Wanted: the top of a grill cabinet, which is worktop, surround for the hot firebox and housing for the controls. Datum: middle of the worktop's upper face.

- It stands on side panels whose tops lie 172 below, flush with their outline of 780 × 600.
- The firebox passes through, at 250 °C, and grows about 2 mm each way. At worktop level it is an oval with a 240 straight middle and end radius 241, centred 10 ahead of the datum. Its front is cut back to 181 ahead of that centre and curves forward at the ends.
- Two angles, 440 long and 70 high, are welded inside the end walls and carry the firebox.
- The control panel, 699 wide and 131 high, sits in the front, 40.5 to 171.5 below the datum and set back 19. Its side screws (4.2 tapping) are 37 behind the front, 64 and 156 below.
- A rail on the right puts 150 N on two M6 screws, 255 ahead and behind, 66 below. Each goes through a steel plate, 60 square and 4 thick, that is welded inside the wall to spread the load.
- Hot air must escape at the rear. Rain and fat fall on it. 2,500 a year.

The frame is one deep pan, open below, because folded walls 172 high make the thin top stiff and hide the firebox. It is laser cut from a single blank of 1.5 mm galvanised sheet, folded, and powder coated once the angles and the rail's two plates are welded in.

The opening follows the firebox with a gap of about 8 mm. Growth takes 2 of that, and the rest lets the casting be lowered in without scraping the paint. It leaves only 21 mm of worktop at each end.

At the front a band 40 mm high stays under the worktop. Below it the wall is cut away over the controls, and a cheek 45 deep is folded in at each side, 700 apart, to take the panel's screws in 3.3 mm pilot holes.

Eight slots of 120 × 12 in the rear wall let the hot air out. The rail's two 6.6 mm holes are in the right wall only.

The model, in FreeCAD:

```python
"""Top frame."""

from math import radians, tan

import FreeCAD as App
import Part
from FreeCAD import Vector

WIDTH, DEPTH = 780, 600
CASTOR_H, PLATE_T, BASE_H, SIDE_H, FRAME_H = 135, 4, 40, 588, 172
POST, RECESS = 40, 19
SHEET = 1.5
BEND, CORNER_GAP = 2 * SHEET, 0.2  # outside bend radius; gap at a folded corner
POST_RETURN = 45
OPENING = WIDTH - 2 * POST
BASE_Z = CASTOR_H + PLATE_T
FLOOR_Z = BASE_Z + BASE_H
SEAM_Z = FLOOR_Z + SIDE_H
TOP_Z = SEAM_Z + FRAME_H
PANEL_Y = RECESS - DEPTH / 2
M6_CLEAR = 6.6
PILOT = 3.3
PANEL_SCREWS = [(PANEL_Y + 18, SEAM_Z + z) for z in (16, 108)]  # y, z: a driver passes under and over the taps
VENT_L, VENT_W, VENT_PITCH = 120, 12, 150  # rear vents
RAIL_SPAN = 510
RAIL_Z = TOP_Z - 66
OVAL_Y, RIM_Z, STRAIGHT = -10, TOP_Z + 51, 240
SCOOP_R = 470
BOX_R = 265
BOX_FRONT = 212
FLARE = 25
FRONT_FLARE = 31
AIR_GAP = 8
SIDES = (-1, 1)


def slope(angle):
    return tan(radians(angle))


def block(length, width, height, base):
    """A box standing on base, the centre of its underside."""
    return Part.makeBox(length, width, height, base - Vector(length / 2, width / 2, 0))


def rounded(span, run, height, base, radius):
    """A block with its two top edges along y rounded."""
    body = block(span, run, height, base)
    middle = base.z + height / 2
    edges = [
        e
        for e in body.Edges
        if all(v.Z > middle for v in e.Vertexes)
        and abs(e.Vertexes[0].X - e.Vertexes[1].X) < 1e-6
    ]
    return body.makeFillet(radius, edges)


def slot(length, width, height):
    """A round-ended slot along x, centred on the origin and extruded up."""
    r = width / 2
    s = length / 2 - r
    wire = Part.Wire([
        Part.LineSegment(Vector(-s, -r, 0), Vector(s, -r, 0)).toShape(),
        Part.Arc(Vector(s, -r, 0), Vector(s + r, 0, 0), Vector(s, r, 0)).toShape(),
        Part.LineSegment(Vector(s, r, 0), Vector(-s, r, 0)).toShape(),
        Part.Arc(Vector(-s, r, 0), Vector(-s - r, 0, 0), Vector(-s, -r, 0)).toShape(),
    ])
    return Part.Face(wire).extrude(Vector(0, 0, height))


def folded(span, run, depth):
    """Sheet channel, open downward, bent along y; the inside radius is SHEET."""
    base = Vector(0, 0, -depth)
    outer = rounded(span, run, depth, base, BEND)
    inner = rounded(span - 2 * SHEET, run, depth - SHEET, base, SHEET)
    return outer.cut(inner)


def pan(length, width, depth):
    """A folded pan, open downward; the side walls close the corners over the end walls."""
    wall_h = depth - BEND
    ends = [
        block(SHEET, width - 2 * (SHEET + CORNER_GAP), wall_h, Vector(s * (length - SHEET) / 2, 0, -depth))
        for s in SIDES
    ]
    sides = [
        block(length, SHEET, wall_h, Vector(0, s * (width - SHEET) / 2, -depth))
        for s in SIDES
    ]
    cross = folded(width, length - 2 * BEND, depth).rotated(Vector(0, 0, 0), Vector(0, 0, 1), 90)
    body = folded(length, width - 2 * BEND, depth).fuse(cross)
    return body.multiFuse(ends + sides).removeSplitter()


front, x, drop = -DEPTH / 2, OPENING / 2, RIM_Z - TOP_Z
reveal_h = FRAME_H - POST - SHEET

front_opening = block(
    OPENING + 2 * BEND + SHEET, 2 * SHEET, FRAME_H, Vector(0, front, -POST - FRAME_H)
)

bend_centre = Vector(x + BEND, front + BEND, -FRAME_H)
diagonal = Vector(-1, -1, 0).normalize()
outside = [
    Vector(x, front + POST_RETURN, -FRAME_H),
    Vector(x, front + BEND, -FRAME_H),
    Vector(x + BEND, front, -FRAME_H),
    Vector(x + 10, front, -FRAME_H),
]
inside = [
    Vector(x + 10, front + SHEET, -FRAME_H),
    Vector(x + BEND, front + SHEET, -FRAME_H),
    Vector(x + SHEET, front + BEND, -FRAME_H),
    Vector(x + SHEET, front + POST_RETURN, -FRAME_H),
]
profile = Part.Wire([
    Part.LineSegment(outside[0], outside[1]).toShape(),
    Part.Arc(outside[1], bend_centre + diagonal * BEND, outside[2]).toShape(),
    Part.LineSegment(outside[2], outside[3]).toShape(),
    Part.LineSegment(outside[3], inside[0]).toShape(),
    Part.LineSegment(inside[0], inside[1]).toShape(),
    Part.Arc(inside[1], bend_centre + diagonal * SHEET, inside[2]).toShape(),
    Part.LineSegment(inside[2], inside[3]).toShape(),
    Part.LineSegment(inside[3], outside[0]).toShape(),
])
reveal = Part.Face(profile).extrude(Vector(0, 0, reveal_h))

# the firebox hangs clear of the worktop
oval_r = BOX_R - drop * slope(FLARE) + AIR_GAP
scoop_y = drop * slope(FRONT_FLARE) - BOX_FRONT - AIR_GAP - SCOOP_R
scoop = slot(STRAIGHT + 2 * SCOOP_R, 2 * SCOOP_R, SHEET).translated(
    Vector(0, OVAL_Y + scoop_y, -SHEET)
)
oval = (
    slot(STRAIGHT + 2 * oval_r, 2 * oval_r, SHEET)
    .translated(Vector(0, OVAL_Y, -SHEET))
    .cut(scoop)
)

vent = slot(VENT_L, VENT_W, SHEET).rotated(Vector(0, 0, 0), Vector(1, 0, 0), 90)
vents = [
    vent.translated(Vector(i * VENT_PITCH, DEPTH / 2, -FRAME_H + 50 + s * VENT_W))
    for i in (-1.5, -0.5, 0.5, 1.5)
    for s in SIDES
]

panel_holes = [
    Part.makeCylinder(PILOT / 2, 2 * (x + SHEET), Vector(-x - SHEET, y, z - TOP_Z), Vector(1, 0, 0))
    for y, z in PANEL_SCREWS
]
rail_holes = [
    Part.makeCylinder(
        M6_CLEAR / 2,
        2 * SHEET,
        Vector(WIDTH / 2 - SHEET, s * RAIL_SPAN / 2, RAIL_Z - TOP_Z),
        Vector(1, 0, 0),
    )
    for s in SIDES
]

result = (
    pan(WIDTH, DEPTH, FRAME_H)
    .cut(front_opening)
    .fuse(reveal)
    .fuse(reveal.mirror(Vector(0, 0, 0), Vector(1, 0, 0)))
    .cut(oval)
    .cut(vents + panel_holes + rail_holes)
    .removeSplitter()
)
Part.show(result)
```
